Customers order at a touch screen that leans back 27° from upright. It needs a shell that holds it and covers its sides. The datum is the middle of the lower front edge; depth counts back from the front face.

- Screen: 282 × 358 mm and 34.5 mm deep, flush with the shell's front. The last 2 mm at its back step in to 266 × 342 mm, clear of a shell's folds. It has four M4 threads in its back on a 100 × 100 mm square, centred 181 mm up.
- A bezel of 286 × 362 mm on the screen's face, its corners rounded to 5 mm, also hides the shell's edges.
- Two leads with their plugs come in from behind, 70 mm up.
- A steel support, 264 mm wide, is fixed permanently to the back.
- A leaning customer puts 250 N straight down on the lower front edge.
- Public, unattended place; spills.
- 240 a year.

The screen is held from behind by its own threads, so the shell can be a plain tray: 1.5 mm DC01, laser-cut, folded on four sides, welded at its corners and to its support, and then painted against rust.

Outside it measures 286 × 362 × 36 mm. That ends level with the bezel's edges, leaves 0.5 mm around the screen, and puts the screen's back against the tray's floor. Four 4.5 mm holes on the 100 mm square take the screws. A 30 mm hole, 70 mm up, lets plugs through as well as leads.

Rims that end with their folds would stop 3 mm short of the corners and leave a slot 2 mm wide from front to back, where a spill reaches the screen. So above its fold each rim runs on by 1.5 mm at both ends, and the corners are welded shut from outside and ground to a radius of 2 mm, which leaves 1.3 mm of metal there. Weld also fills the two notches at the upper fold. Only the two notches at the lower fold stay open, as drains. The bezel's 5 mm corners would leave 1.2 mm of the shell's corners in sight, so the bezel's designer is asked to cut it with 2 mm corners too.

Most of a customer's weight reaches the floor through those screws. If the lower rim took all of it over its full width, the stress at the fold would be 250 × cos 27° × 34.5 / (280 × 1.5² / 6) = 73 MPa, which the sheet bears. A load on one short stretch of rim bends it more, and that case should be tested.

The model, in FreeCAD:

```python
"""Screen case, lying on its back. The origin is the middle of the lower front edge; y runs up the screen and z out of its face, so depth is negative z."""

import math
import FreeCAD as App
import Part
from FreeCAD import Vector

Z = Vector(0, 0, 1)
SIDES = (-1, 1)
CLEAR = {2.5: 2.9, 3: 3.4, 4: 4.5, 5: 5.5, 6: 6.6, 8: 9, 10: 11}


def corners_of(across, along):
    return [(a * across / 2, b * along / 2) for a in SIDES for b in SIDES]


def pierce(shape, z, points, d, reach=6):
    """Round holes through a sheet that lies at this height."""
    return shape.cut([Part.makeCylinder(d / 2, 2 * reach, Vector(x, y, z - reach)) for x, y in points])


def fold(a, b, t, outer):
    """A quarter bend up from the floor's edge a to b, which has the floor on its left."""
    way = b - a
    out = way.cross(Z) * (1 / way.Length)
    centre = a + Z * outer
    middle = (out - Z) * math.sqrt(0.5)
    inner = outer - t
    section = Part.Wire([
        Part.Arc(centre - Z * outer, centre + middle * outer, centre + out * outer).toShape(),
        Part.makeLine(centre + out * outer, centre + out * inner),
        Part.Arc(centre + out * inner, centre + middle * inner, centre - Z * inner).toShape(),
        Part.makeLine(centre - Z * inner, centre - Z * outer),
    ])
    return Part.Face(section).extrude(way)


def oblong(x0, x1, y0, y1):
    return [(x0, y0), (x1, y0), (x1, y1), (x0, y1)]


SHEET = 1.5
FOLD, CORNER_R = 2 * SHEET, 2                               # a fold's outer radius; a welded corner, ground round
SCREEN = (286, 362, 36)
SCREEN_VESA = [(x, SCREEN[1] / 2 + y) for x, y in corners_of(100, 100)]

width, height, deep = SCREEN
floor = Part.makeBox(width - 2 * FOLD, height - 2 * FOLD, SHEET, Vector(FOLD - width / 2, FOLD, -deep))
pts = [Vector(x, y, -deep) for x, y in oblong(FOLD - width / 2, width / 2 - FOLD, FOLD, height - FOLD)]
folds = [fold(a, b, SHEET, FOLD) for a, b in zip(pts, pts[1:] + pts[:1])]

# above the folds the rims run on to the welded corners
rim = Part.makeBox(width, height, deep - FOLD, Vector(-width / 2, 0, FOLD - deep))
rim = rim.makeFillet(CORNER_R, [e for e in rim.Edges if e.BoundBox.ZLength > 1])
rim = rim.cut(Part.makeBox(width - 2 * SHEET, height - 2 * SHEET, deep, Vector(SHEET - width / 2, SHEET, FOLD - deep - 1)))
rim = rim.fuse(Part.makeBox(width - 2 * SHEET, height - 2 * SHEET, 1, Vector(SHEET - width / 2, SHEET, -1))).cut(
    Part.makeBox(width - 2 * SHEET, height - 2 * SHEET, 2, Vector(SHEET - width / 2, SHEET, -1.0))
)

# weld in the upper fold's notches; the lower two are drains
welds = [Part.makeBox(2, 2, 2, Vector(s * (width / 2 - FOLD + 1) - 1, height - FOLD, FOLD - deep - 2)) for s in SIDES]

case = floor.multiFuse(folds + [rim] + welds).removeSplitter()
case = pierce(case, -deep, SCREEN_VESA, CLEAR[4])
case = pierce(case, -deep, [(0, 70)], 30)

result = case
Part.show(result)
```
